This part closes the top of a delivery robot's round base and carries the cabin above it. Positions are x to the rear and y across, from the base's centre.

- Below: five pillars with M6 threads at (-190, 0), (-92, ±198) and (100, ±178).
- Above: three cabin posts with M8 threads at (-120, 0) and (105, ±130).
- Laser scanner on four M3 standoffs, 50 mm square about (-195, 0).
- Hung below: a computer, M4 at (±62, ±40), and a 60 mm fan at (150, 0), M4 on a 50 mm square.
- Cover screws, M4, at (20, ±180) and (185, ±60).
- Cables pass at (70, -155) and (-125, 42) through grommets for 30 mm holes.
- The surrounding cover has an inner radius of 247 mm.
- Cabin and payload weigh 33 kg; a guest may push with 64 N, 670 mm above.

Yearly need: 2,000.

The pillars stand near the rim and the cabin posts further in, so the plate works in bending. The front post is the worst: a third of the weight, 108 N, plus 64 x 670 / 225 = 190 N from the push, makes about 300 N. It stands 70 mm from the front pillar, on a span of 290 mm to the rear ones. The moment is 300 x 70 x 220 / 290 = 15,900 N mm. Even if only a 50 mm strip carries it, less the 9 mm screw hole, 4 mm of steel sees 145 MPa.

Mild steel also takes M4 threads and self-clinching standoffs directly, so the computer, fan and cover need no nuts. The disc has a radius of 236 mm, 11 mm inside the cover. A 56 mm opening serves the fan. It is laser cut, with standoff seats and threads made in a jig, then zinc plated.

CAD program (build123d, mm):

```python
"""Deck."""

from build123d import *

BOTH = (-1, 1)  # along y: the robot's left, then its right; along x: front, then rear
CLEAR = {3: 3.4, 4: 4.5, 5: 5.5, 6: 6.6, 8: 9}
SHOULDER_SCREWS = [(x, s * y) for x, y in ((20, 180), (185, 60)) for s in BOTH]
PLATE_T = 4
NECK_POSTS = [(-120, 0), (105, -130), (105, 130)]  # on a 300 circle
FEEDS, FEED_D = [(70, s * 155) for s in BOTH], 30  # the cabin's two cable ways; the deck has a hole under the first only
FRONT_PILLAR = (-92, 198)
REAR_PILLAR = (100, 178)
PILLARS = [(-190, 0)] + [(x, s * y) for x, y in (FRONT_PILLAR, REAR_PILLAR) for s in BOTH]  # none at the back, where the battery slides out
DECK_R = 236
LIDAR_X = -195
LIDAR_SCREWS = [(s * 25, t * 25) for s in BOTH for t in BOTH]
COMPUTER_SCREWS = [(s * 62, t * 40) for s in BOTH for t in BOTH]
FAN_X = 150
FAN_SCREWS = [(s * 25, t * 25) for s in BOTH for t in BOTH]  # standard 60 mm fan
STANDOFF_D = 4.2
DECK_FEEDS = [FEEDS[0], (-125, 42)]  # trunk, lidar lead


def holes(places, d):
    with BuildSketch() as circles:
        with Locations(places):
            Circle(d / 2)
    return circles.sketch


def moved(places, x=0.0, y=0.0):
    return [(u + x, v + y) for u, v in places]


DECK_TAPS = SHOULDER_SCREWS + COMPUTER_SCREWS + moved(FAN_SCREWS, FAN_X)

with BuildPart() as p:
    with BuildSketch():
        Circle(DECK_R)
        add(holes(PILLARS, CLEAR[6]), mode=Mode.SUBTRACT)
        add(holes(NECK_POSTS, CLEAR[8]), mode=Mode.SUBTRACT)
        add(holes(DECK_FEEDS, FEED_D), mode=Mode.SUBTRACT)
        add(holes([(FAN_X, 0)], 56), mode=Mode.SUBTRACT)
        add(holes(moved(LIDAR_SCREWS, LIDAR_X), STANDOFF_D), mode=Mode.SUBTRACT)
        add(holes(DECK_TAPS, 4), mode=Mode.SUBTRACT)  # M4
    extrude(amount=PLATE_T)

result = p.part
```
